Six aluminium block segments of a thermal cycler, each on its own Peltier element, need one part that spaces them and passes on the clamp force while they cycle between 4 and 99 °C. From the block's centre and the top of the segments' toes: the segments are 16.4 mm wide at 18 mm pitch, with bodies 72 mm long and toes 82 mm overall that are 3 mm thick; the elements, 16 × 80 mm, lie 3.2 to 6.8 mm below, on a heat sink at 7 mm; a steel plate presses down at 1.6 mm above with 4,200 N, drawn by M4 screws at x = 0 and ±34, y = ±45.5 mm. Sensor wires leave under the toes' ends, in the lowest 1.5 mm, and must stay free. Yearly need: 3,000.

The wells' grid has to run on across the segments, so their pitch must come from one part that keeps its size when hot. I mould it in PPS with 40% glass, which stands 99 °C under load and conducts little heat into the steel plate.

It is a frame 1.2 mm thick with a window for the block. Seven teeth on each long side, 1.54 mm wide, fill the 1.6 mm gaps between segments and flank the outer two. They reach 1.9 mm down past the tops of the elements, so they space those as well, and stop 1.9 mm above the sink.

The frame bears on the toes only by two beads, 1.5 mm wide and 0.4 mm high, which fix where the force acts and keep the heat path narrow. Each segment's 700 N on 2 × 16.4 × 1.5 mm is 14 MPa.

A lip beyond the toes' ends, with 0.05 mm of play, sets the segments lengthwise. It reaches only 1.2 mm below the toes' top, so the wires pass under it. Six 4.3 mm holes clear the screws.

The part in CadQuery (millimetres):

```python
"""Retainer. Lies on the toes by two narrow beads; its teeth set the segments and their elements at twice the wells' pitch.
The origin is on the block's middle line, 194 below the toes' top"""

import cadquery as cq

SEAT_Z = 187
FIN_PITCH = 6.8
PAD, PELTIER = 0.2, (16, 80, 3.6)
SEGMENT_Z = SEAT_Z + PELTIER[2] + 2 * PAD
SEGMENT = (16.4, 72, 13)
TOE = (82, 3)
PITCH = 9
ZONES = [2 * PITCH * (k - 2.5) for k in range(6)]
TOE_TOP = SEGMENT_Z + TOE[1]
BEAD = 0.4
RETAINER_T = 1.2
CLAMP_Z = TOE_TOP + BEAD + RETAINER_T
CLAMP_Y = 45.5
CLAMP_SCREWS = [(5 * FIN_PITCH * k, s * CLAMP_Y) for s in (1, -1) for k in (-1, 0, 1)]  # 6 x 700 N, or 0.55 MPa on the elements

BLOCK_W = 2 * ZONES[-1] + SEGMENT[0]
CLAMP_WINDOW = (BLOCK_W + 1.6, SEGMENT[1] + 1.6, 1)

under = cq.Plane(origin=(0, 0, TOE_TOP + BEAD), xDir=(1, 0, 0), normal=(0, 0, -1))
teeth = [(2 * PITCH * k, s) for k in range(-3, 4) for s in (1, -1)]

plate = (
    cq.Workplane("XY", origin=(0, 0, TOE_TOP + BEAD))
    .rect(BLOCK_W + 14, 2 * CLAMP_Y + 10)
    .extrude(RETAINER_T)
    .edges("|Z")
    .fillet(3)
)
window = (
    cq.Workplane("XY", origin=(0, 0, SEAT_Z))
    .rect(BLOCK_W + 3.2, CLAMP_WINDOW[1])
    .extrude(CLAMP_Z - SEAT_Z)
    .edges("|Z")
    .fillet(CLAMP_WINDOW[2])
)
beads = (
    cq.Workplane(under)
    .pushPoints([(0, s * (TOE[0] / 2 - 2.25)) for s in (1, -1)])
    .rect(BLOCK_W + 1, 1.5)
    .extrude(BEAD)
)
lips = (
    cq.Workplane(under)
    .pushPoints([(0, s * (TOE[0] / 2 + 0.65)) for s in (1, -1)])
    .rect(BLOCK_W + 3, 1.2)
    .extrude(1.6)
)
pegs = (
    cq.Workplane(under)
    .pushPoints([(x, s * (TOE[0] / 2 - 1.8)) for x, s in teeth])
    .rect(2 * PITCH - SEGMENT[0] - 0.06, 4.2)
    .extrude(5.5, taper=0.5)
)
screw_holes = (
    cq.Workplane("XY", origin=(0, 0, CLAMP_Z))
    .pushPoints(CLAMP_SCREWS)
    .circle(4.3 / 2)
    .extrude(-RETAINER_T)
)

result = plate.union(beads).union(lips).union(pegs).cut(window).cut(screw_holes)
```
